We need 3000 a year of the connector housing that sits on top of a servo motor. Datum: middle of its foot, Y up, Z toward the motor's rear, X to the signal side; mm.
- Seat: milled flat, 87 square, with four M4 threads on a 71 square. A gasket 61 x 81 lies under the foot, round a window of 48 x 72.
- Power receptacle: M40 x 1.5 neck, axis at Y 30, facing forward, sealing face at Z -44; its O-ring is 46 across.
- Signal elbow: flange 28 along Z x 27 high, its middle at Y 22.8, Z 16, on a face at X 30; cable port of 10 at Y 26.3, Z 16, with a grommet that grips 5.6; M3 screws, with bonded sealing washers under their heads, at (Y 12.5, Z 5.5) and (Y 28.3, Z 26.5).
- Inside: a socket plate on three M3 screws at (X, Z) = (±19, -15) and (0, 32), its seat at Y 7.
- Top no higher than Y 75.
- IP64, 100 °C, coolant.

A closed box with bosses inside and 3000 wanted a year points to die casting, in A380. The cavity opens downward, so the core draws out through the foot, and a slide forms the receptacle's bore.

The back is an arch of 28 mm radius about the receptacle's axis, with walls of about 5 mm; the top comes to 58 mm. The front wall is 6 mm plus a 2 mm collar, which gives the M40 thread 8 mm, about five turns. The collar's turned face, 53 mm across, takes the O-ring.

The foot is 84 mm square and 8.5 mm thick, counterbored to leave 4.5 mm under the M4 heads. On the signal side a pad is milled flat at 30 mm. A recess 1.4 mm deep round the port leaves just the 5.6 mm that the grommet grips. Three bosses run up the walls for the socket plate's screws; their holes are blind, so no water path opens there. The elbow's two M3 holes do run through the 7 mm wall into the box, and the sealing washers under those screws' heads must keep the coolant out.

The model, in build123d:

```python
"""Hood."""

import math
from functools import cache
from build123d import *

FRAME = 190
HALF = FRAME / 2
STOCK = 0.6
CLEARANCE = {3: 3.4, 4: 4.5, 5: 5.5, 8: 9}
PITCH = {3: 0.5, 4: 0.7, 5: 0.8, 8: 1.25, 10: 1.5, 12: 1.75, 16: 1.5, 40: 1.5}
SLIDE_DRAFT = 1
HOOD_SEAT_DEPTH = 0.3
WALL = 5
PORT_D = 10
GROMMET_GRIP = 5.6
HOOD_Z, FOOT, FOOT_T, FOOT_SQUARE, FOOT_COUNTERBORE, FOOT_SEAT = 255, 84, 8.5, 71, 8, 4.5
HOOD_W, HOOD_AXIS, HOOD_ROUND, HOOD_BLEND, HOOD_COLLAR_D, HOOD_COLLAR_H = 56, 30, 1.5, 1.5, 53, 2
HOOD_THREAD, HOOD_END_T = 40, 6  # M40 x 1.5 entry, EN 60423
SIGNAL_Y = 121
ELBOW_PAD_X = 30
ELBOW_FLANGE = (28, 27)
PORT_Z = 271
ELBOW_SCREWS, ELBOW_FLANGE_DROP = [(-10.5, -13.8), (10.5, 2)], 3.5  # along and up from the port
SOCKET_BOSS_Y, SOCKET_BOSS_D, SOCKET_BOSS_DEPTH = 7, 7, 7.5
SOCKET_SCREWS = [(-19, 240), (19, 240), (0, 287)]
HOOD_Y = HALF - HOOD_SEAT_DEPTH
UP = (Align.CENTER, Align.CENTER, Align.MIN)


def polar(radius, angle):
    return radius * math.cos(math.radians(angle)), radius * math.sin(math.radians(angle))


def square(side):
    return [(sx * side / 2, sy * side / 2) for sx, sy in ((1, 1), (-1, 1), (-1, -1), (1, -1))]


def lean(length, angle):
    """What a draft angle gives over a length."""
    return length * math.tan(math.radians(angle))


def outline(points, plane=Plane.XY):
    """A closed outline through (u, v) corners; a third number rounds that corner."""
    with BuildSketch(plane) as sketch:
        corners = [p[:2] for p in points]
        clockwise = sum(a[0] * b[1] - b[0] * a[1] for a, b in zip(corners, corners[1:] + corners[:1])) < 0
        Polygon(*(corners[::-1] if clockwise else corners), align=None)
        for u, v, radius in (p for p in points if len(p) == 3):
            fillet(sketch.vertices().sort_by_distance((u, v, 0))[0], radius)
    return sketch.sketch


def section(*points):
    """The half section of a round piece: (radius, z) corners."""
    return outline(points, Plane.XZ)


def drilled(diameter, depth, thread=None, thread_depth=0):
    """The half section of a blind hole that runs from z = 0 toward -z and ends in the drill's point."""
    mouth = [(thread / 2, 0), (thread / 2, -thread_depth), (diameter / 2, -thread_depth)] if thread else [(diameter / 2, 0)]
    return section((0, 0), *mouth, (diameter / 2, -depth), (0, -depth - lean(diameter / 2, 20)))


def tap_drill(thread):
    return round(thread - PITCH[thread] + 0.001, 1)


def drill_depth(thread, depth):
    return depth + 3 * PITCH[thread]


@cache
def tapped_hole(thread, depth):
    with BuildPart() as hole:
        revolve(drilled(tap_drill(thread), drill_depth(thread, depth), thread, depth), Axis.Z)
    return hole.part


def facing(origin, direction):
    """A place on a face, with z pointing out of it."""
    return Location(Plane(origin, z_dir=direction))


HOOD_ROOM_W = HOOD_W - 2 * WALL
HOOD_ROOM_END = FOOT / 2 - HOOD_END_T
GROMMET_X, GROMMET_SEAT_D, ELBOW_PAD_FOOT = HOOD_ROOM_W / 2 + GROMMET_GRIP, 13, FOOT_T + 0.2
PORT = (ELBOW_PAD_X, SIGNAL_Y - HOOD_Y, PORT_Z - HOOD_Z)


def vault(width, y0, draft, z):
    """The hood's round-backed section."""
    with BuildSketch(Plane.XY.offset(z)) as sketch:
        with BuildLine():
            r, flare = width / 2, lean(HOOD_AXIS - y0, draft)
            x, y = polar(r, draft)
            ThreePointArc((x, HOOD_AXIS + y), (0, HOOD_AXIS + r), (-x, HOOD_AXIS + y))
            Polyline((-x, HOOD_AXIS + y), (-r - flare, y0), (r + flare, y0), (x, HOOD_AXIS + y))
        make_face()
    return sketch.sketch


def leaning(z, draft):
    """An end wall's plane: it leans toward the hood's middle as it rises, and faces that way."""
    return Plane((0, 0, z), z_dir=(0, -lean(1, draft), -math.copysign(1, z)))


@cache
def hood_room():
    with BuildPart() as room:
        extrude(vault(HOOD_ROOM_W, -2, 1.5, -FOOT / 2), FOOT, dir=(0, 0, 1))
        for z in (-HOOD_ROOM_END, HOOD_ROOM_END):
            split(bisect_by=leaning(z, 1.5))
        # Three bosses run up the walls from the socket plate
        with BuildSketch(Plane.XZ.offset(-SOCKET_BOSS_Y)):
            for x, z in SOCKET_SCREWS:
                with Locations(Location((x, z - HOOD_Z), 90 - math.copysign(90, x) if x else 90)):
                    SlotCenterPoint((SOCKET_BOSS_D / 2, 0), (0, 0), SOCKET_BOSS_D)
        extrude(amount=-HOOD_W, taper=-SLIDE_DRAFT, mode=Mode.SUBTRACT)
    return room.part


@cache
def hood_casting():
    s, front = STOCK, -FOOT / 2
    with BuildPart() as hood:
        extrude(vault(HOOD_W, 0, SLIDE_DRAFT, front), FOOT + 1, dir=(0, 0, 1))
        split(bisect_by=leaning(FOOT / 2 - 0.3, SLIDE_DRAFT))
        fillet([e for e in hood.edges() if abs(e.center().Z) > FOOT / 2 - 3 and e.center().Y > 1], HOOD_ROUND)
        with BuildPart(mode=Mode.PRIVATE) as foot:
            with BuildSketch(Plane.XZ.offset(s)):
                RectangleRounded(FOOT, FOOT + 0.4, 2)
            extrude(amount=FOOT_T + s, dir=(0, 1, 0), taper=SLIDE_DRAFT)
            fillet(foot.edges().group_by(Axis.Y)[-1], 0.8)
        add(foot.part)
        # Blends from the sides into the foot
        side, run = HOOD_W / 2 + lean(HOOD_AXIS - FOOT_T, SLIDE_DRAFT), FOOT / 2 - 2 * HOOD_ROUND
        blend = [(side - 1, FOOT_T + 2 * HOOD_BLEND), (side - 0.1, FOOT_T + 2 * HOOD_BLEND), (side - 0.05, FOOT_T - 0.05, HOOD_BLEND),
                 (side + 2 * HOOD_BLEND, FOOT_T - 0.05), (side - 1, FOOT_T - 1)]
        extrude(outline([(-x, *rest) for x, *rest in blend]), run, both=True)
        extrude(outline(blend), run, both=True)
        with Locations((0, HOOD_AXIS, front - HOOD_COLLAR_H - s)):
            Cone(HOOD_COLLAR_D / 2 - 0.2, HOOD_COLLAR_D / 2, HOOD_COLLAR_H + s + 1, align=UP)
        # Pad for the signal elbow
        top, half = PORT[1] - ELBOW_FLANGE_DROP + ELBOW_FLANGE[1] / 2 + 1, ELBOW_FLANGE[0] / 2 + 1
        with BuildPart(mode=Mode.PRIVATE) as pad:
            extrude(outline([(FOOT_T - 1, PORT[2] - half - 0.5), (top, PORT[2] - half, 2), (top, PORT[2] + half, 2), (FOOT_T - 1, PORT[2] + half + 0.5)], Plane.YZ), ELBOW_PAD_X + 2, dir=(1, 0, 0))
            split(bisect_by=Plane((ELBOW_PAD_X + 0.3, top, 0), z_dir=(-1, -lean(1, SLIDE_DRAFT), 0)))
        add(pad.part)
        add(hood_room(), mode=Mode.SUBTRACT)
        with Locations((0, HOOD_AXIS, front - HOOD_COLLAR_H - s)):
            Cone(tap_drill(HOOD_THREAD) / 2 - 0.3, tap_drill(HOOD_THREAD) / 2 - 0.5, HOOD_END_T + HOOD_COLLAR_H + 3, align=UP, mode=Mode.SUBTRACT)
    return hood.part


@cache
def make_hood():
    front = -FOOT / 2 - HOOD_COLLAR_H
    with BuildPart() as hood:
        add(hood_casting())
        split(bisect_by=Plane.XZ, keep=Keep.BOTTOM)
        split(bisect_by=Plane.XY.offset(front))
        with Locations([facing((x, SOCKET_BOSS_Y, z - HOOD_Z), (0, -1, 0)) for x, z in SOCKET_SCREWS]):
            add(tapped_hole(3, SOCKET_BOSS_DEPTH), mode=Mode.SUBTRACT)
        with Locations([facing((x, FOOT_T, z), (0, 1, 0)) for x, z in square(FOOT_SQUARE)]):
            CounterBoreHole(CLEARANCE[4] / 2, FOOT_COUNTERBORE / 2, FOOT_T - FOOT_SEAT, FOOT_T)
        revolve(section((0, front), (HOOD_THREAD / 2 + 0.3, front), (HOOD_THREAD / 2, front + 0.3), (HOOD_THREAD / 2, 2 - HOOD_ROOM_END), (0, 2 - HOOD_ROOM_END)).moved(Pos(0, HOOD_AXIS)),
                Axis((0, HOOD_AXIS, 0), (0, 0, 1)), mode=Mode.SUBTRACT)
        with Locations((ELBOW_PAD_X, ELBOW_PAD_FOOT, PORT[2])):
            Box(2, HOOD_W, FOOT - 2 * PORT[2], align=(Align.MIN, Align.MIN, Align.CENTER), mode=Mode.SUBTRACT)
        with Locations(facing(PORT, (1, 0, 0))):
            CounterBoreHole(PORT_D / 2, GROMMET_SEAT_D / 2, ELBOW_PAD_X - GROMMET_X, 12)
        with Locations([facing((PORT[0], PORT[1] + up, PORT[2] + along), (1, 0, 0)) for along, up in ELBOW_SCREWS]):
            Hole(3 / 2, 10)
    return hood.part


result = make_hood()
```
